We need the removable half of the seat that holds a high-speed cutting spindle.

- Spindle: round motor case, 88 mm across and 130 long. It must come out for repair and go back true.
- Fixed half: already holds the other side of the case along 115 mm. Its joint face stops 1 mm short of the spindle's axis. It has four M8 threads, 55 either side of the axis and 89 apart lengthwise.
- Load: 80 N across the blade, 362 mm ahead of the seat's middle, in any direction.
- The case is stainless steel, with a wall of 11 mm at its thinnest. It holds close-fitting parts, with 0.04 mm of play across, and must not be pinched out of round.
- Dry side of a wet machine.
- One per machine, 100 a year.

The blade's pull gives 80 × 362 = 29,000 N mm. Over screws 89 mm apart that is 325 N on a pair, which M8 screws hardly notice. Stiffness and even contact matter more.

I mill the cap from C45 and blacken it. Its 88 mm bore has the case's own size and bears along all 115 mm, so the grip is spread. The joint face stops 1 mm short of the axis. With the fixed half's 1 mm that leaves a 2 mm gap, so the screws draw on the case and not on the joint.

All their pull therefore squeezes the case. At the usual 25 N m, four M8 screws press with some 62 kN. Reckoned as a plain ring, the case would close by 0.12 mm, three times the play inside. So the screws are tightened evenly to 3 N m only, with threadlocker. They then press with 7.5 kN and close the case by about 0.014 mm. A pair still holds with 3,750 N against the blade's 325 N.

The ears are 20 mm thick and reach 66 mm out. Above them the body narrows to 47 mm either side. A 13 mm screw head at 55 mm then sits flat with 1.5 mm to spare. The crown keeps 12 mm of steel over the bore.

The part in build123d (millimetres):

```python
"""Spindle clamp.

The origin lies on the spindle's axis at the blade, 362.5 mm ahead of the seat's middle.
x runs forward along the axis, and the cap lies on the -y side.
"""

import itertools
import math
from build123d import *

X, Y, Z = Vector(1, 0, 0), Vector(0, 1, 0), Vector(0, 0, 1)
CUT = Mode.SUBTRACT


def axes(origin, x, z):
    return Location(Plane(origin, x_dir=x, z_dir=z))


def facing(way, spots):
    return [axes(spot, Y if abs(way.X) > 0.5 else X, way) for spot in spots]


def grid(*values):
    return list(itertools.product(*(v if isinstance(v, (tuple, list)) else (v,) for v in values)))


def pair(half, middle=0):
    return middle - half, middle + half


CLEAR = {3: 3.4, 4: 4.5, 5: 5.5, 6: 6.6, 8: 9, 10: 11, 12: 13.5}
COUNTERBORE = {3: 6.5, 4: 8, 5: 10, 6: 11, 8: 15}
MOTOR_CASE_D = 88
CLAMP_X, CLAMP_HALF, CLAMP_BOLT, CLAMP_CROWN, CLAMP_EAR, CLAMP_GAP = (-420, -305), 66, 55, 47, 21, 1
CLAMP_SEATS = facing(-Y, grid((-407, -318), -CLAMP_EAR, pair(CLAMP_BOLT)))


def outline(corners):
    """A closed sketch through corners (u, v) or (u, v, radius); a negative radius is a chamfer of that size."""
    spots, turns, edges = [Vector(*corner[:2]) for corner in corners], [], []
    for k, (spot, corner) in enumerate(zip(spots, corners)):
        if len(corner) == 2:
            turns.append([spot])
            continue
        back, on = (spots[k - 1] - spot).normalized(), (spots[(k + 1) % len(spots)] - spot).normalized()
        radius, half = corner[2], math.radians(back.get_angle(on)) / 2
        run = radius / math.tan(half)
        crown = spot + (back + on).normalized() * (radius / math.sin(half) - radius)
        turns.append([spot + back * run, crown, spot + on * run] if radius > 0 else [spot - back * radius, spot - on * radius])
    for k, turn in enumerate(turns):
        if (turns[k - 1][-1] - turn[0]).length > 1e-6:
            edges.append(Edge.make_line(turns[k - 1][-1], turn[0]))
        if len(turn) > 1:
            edges.append(Edge.make_three_point_arc(*turn) if len(turn) == 3 else Edge.make_line(*turn))
    return Face(Wire(edges))


def prism(axis, span, sketch, mode=Mode.ADD):
    """A sketch extruded along an axis. Its u and v are y, z along X; x, z along Y; x, y along Z."""
    plane = Plane.YZ if axis is X else Plane.XZ if axis is Y else Plane.XY
    add(extrude(Pos(axis * min(span)) * (plane * sketch), abs(span[1] - span[0]), dir=axis, mode=Mode.PRIVATE), mode=mode)


def turned(profile, axis=Z, mode=Mode.ADD):
    """A profile of (radius, place along the axis), revolved."""
    body = revolve(Plane.XZ * outline(profile), Axis.Z, mode=Mode.PRIVATE)
    add(body if axis is Z else axes((0, 0, 0), Y, X) * body, mode=mode)


def barrel(d, span, bore=0, axis=Z, mode=Mode.ADD):
    turned([(bore / 2, span[0]), (d / 2, span[0]), (d / 2, span[1]), (bore / 2, span[1])], axis, mode)


def pegs(places, d, span, mode=Mode.ADD):
    with Locations(*places):
        barrel(d, span, mode=mode)


def drill(seats, d, depth):
    pegs(seats, d, (-depth, 0), CUT)


def clear(seats, thread, depth, sunk=0):
    """Clearance holes, counterbored if the heads lie sunk below the face."""
    drill(seats, CLEAR[thread], depth)
    if sunk:
        pegs(seats, COUNTERBORE[thread], (0, sunk), CUT)


half = [(-CLAMP_GAP, CLAMP_HALF), (-CLAMP_EAR, CLAMP_HALF), (-CLAMP_EAR, CLAMP_CROWN), (-MOTOR_CASE_D / 2 - 12, CLAMP_CROWN)]
with BuildPart() as clamp:
    prism(X, CLAMP_X, outline([*half, *((y, -z) for y, z in reversed(half))]))
    barrel(MOTOR_CASE_D, CLAMP_X, axis=X, mode=CUT)
    clear(CLAMP_SEATS, 8, CLAMP_EAR)

result = clamp.part
```
